- Holds the thrust bearings of a ball screw, between a belt box and a cylinder barrel. Datum: the box's face, z up the screw.
- Below: a 40 mm bore in the box. Above, at z = 30 mm: the 52 mm square barrel, with a 44 mm register 4 mm deep.
- Four M5 screws on a 38 mm square pass from the box into the barrel.
- Two angular contact bearings, 12 × 37 × 12 mm, stand from z = 2 to 26 mm. The outer rings' end faces begin at 32 mm diameter.
- A threaded ring, M40 × 1 and 7 mm thick, clamps them from above.
- A nut on the screw, 18 mm across flats, turns from z = −4 to 2 mm.
- A switch distributor hangs on one side by two M3 screws, at z = 13 mm, 12 mm each side of the middle.
- Thrust 2,730 N both ways; belt pull 260 N.

Screw and barrel must share one axis, so the bearing seat and the upper spigot are machined in one set-up. The housing is milled from 6061-T6, and the M40 × 1 thread is cut on the lathe.

The 37 mm seat ends on a lip with a 31 mm bore. The lip carries the outer ring from 32 mm outward: 2,730 N on 271 mm² is 10 MPa. Its bore clears the turning nut. The lip is 6 mm thick, because it continues into the lower spigot.

The upper spigot is 44 × 3 mm in a 4 mm register, so the barrel seats on the square face. The top of the spigot is at z = 33 mm, flush with the clamping ring. The thread is 9 mm deep for a 7 mm ring, which therefore reaches the bearings before the thread runs out.

The four screw holes leave 4 mm of wall to that thread. The M3 holes are blind, 9 mm deep, and stay outside the bearing seat.

The model, in CadQuery:

```python
"""Bearing housing."""

import cadquery as cq

CORE = {3: 2.5, 4: 3.3, 5: 4.2, 6: 5, 8: 6.8}
CLEAR = {3: 3.4, 4: 4.5, 5: 5.5, 8: 9}
FINE = 1  # pitch of the clamping ring's thread
LEAD_IN = 0.5
SPIGOT_PLAY = 0.04
THRUST_OD, THRUST_W = 37, 12  # size 7301 B, under the screw: its 40 degree contact lines meet the axis 33 apart, and so bear the belt's pull
HOUSING_NUT_D = 40
HOUSING_NUT_T = 7
RING_NUT_THREAD = 9
RING_NUT_CORE_DEEP = 10.5
THRUST_SEAT_DEEP = HOUSING_NUT_T + 2 * THRUST_W
THRUST_LIP_D = 31
BARREL_W = 52
BARREL_R = 4
BARREL_BORE = 40  # also the bore in the box, which takes the lower spigot
PORT_SQ = 38
HOUSING_REGISTER_D = 44
HOUSING_H = 30
HOUSING_SPIGOT_LOW, HOUSING_SPIGOT_HIGH = 4, 3
JUNCTION_AT = 8
JUNCTION_SCREW_SIDE, JUNCTION_SCREW_AT, JUNCTION_THREAD, JUNCTION_DRILLED = 12, 5, 7.5, 9

JUNCTION_SCREWS = [(side * JUNCTION_SCREW_SIDE, JUNCTION_SCREW_AT) for side in (-1, 1)]


def thrust_seat(nut_d, bearing_d, deep, lip_d, top, bottom):
    """A nut's thread and the seat for a pair of angular contact bearings, down from top, with the bore through its lip."""
    core_end = top - RING_NUT_CORE_DEEP
    return (
        cq.Workplane("XZ")
        .polyline(
            [
                (0, top),
                (nut_d / 2 + LEAD_IN, top),
                (nut_d / 2, top - LEAD_IN),
                (nut_d / 2, top - RING_NUT_THREAD),
                ((nut_d - FINE) / 2, top - RING_NUT_THREAD),
                ((nut_d - FINE) / 2, core_end),
                (bearing_d / 2 + LEAD_IN, core_end),
                (bearing_d / 2, core_end - LEAD_IN),
                (bearing_d / 2, top - deep),
                (lip_d / 2, top - deep),
                (lip_d / 2, bottom),
                (0, bottom),
            ]
        )
        .close()
        .revolve(360, (0, 0, 0), (0, 1, 0))
    )


housing = (
    cq.Workplane("XY")
    .box(BARREL_W, BARREL_W, HOUSING_H, centered=(True, True, False))
    .edges("|Z")
    .fillet(BARREL_R)
    .faces(">Z")
    .workplane()
    .rect(PORT_SQ, PORT_SQ, forConstruction=True)
    .vertices()
    .hole(CLEAR[5])
)

# spigots
housing = (
    housing.copyWorkplane(cq.Workplane("XY", origin=(0, 0, HOUSING_H)))
    .circle((HOUSING_REGISTER_D - SPIGOT_PLAY) / 2)
    .extrude(HOUSING_SPIGOT_HIGH)
    .faces(">Z")
    .edges()
    .chamfer(LEAD_IN)
    .copyWorkplane(cq.Workplane("XY"))
    .circle((BARREL_BORE - SPIGOT_PLAY) / 2)
    .extrude(-HOUSING_SPIGOT_LOW)
    .faces("<Z")
    .edges()
    .chamfer(LEAD_IN)
)

housing = housing.cut(
    thrust_seat(
        HOUSING_NUT_D,
        THRUST_OD,
        THRUST_SEAT_DEEP,
        THRUST_LIP_D,
        HOUSING_H + HOUSING_SPIGOT_HIGH,
        -HOUSING_SPIGOT_LOW,
    )
)

# tapped holes for the junction's screws
housing = (
    housing.copyWorkplane(cq.Workplane("YZ", origin=(BARREL_W / 2, 0, JUNCTION_AT)))
    .pushPoints(JUNCTION_SCREWS)
    .hole(3, JUNCTION_THREAD)
    .pushPoints(JUNCTION_SCREWS)
    .hole(CORE[3], JUNCTION_DRILLED)
)

result = housing
```
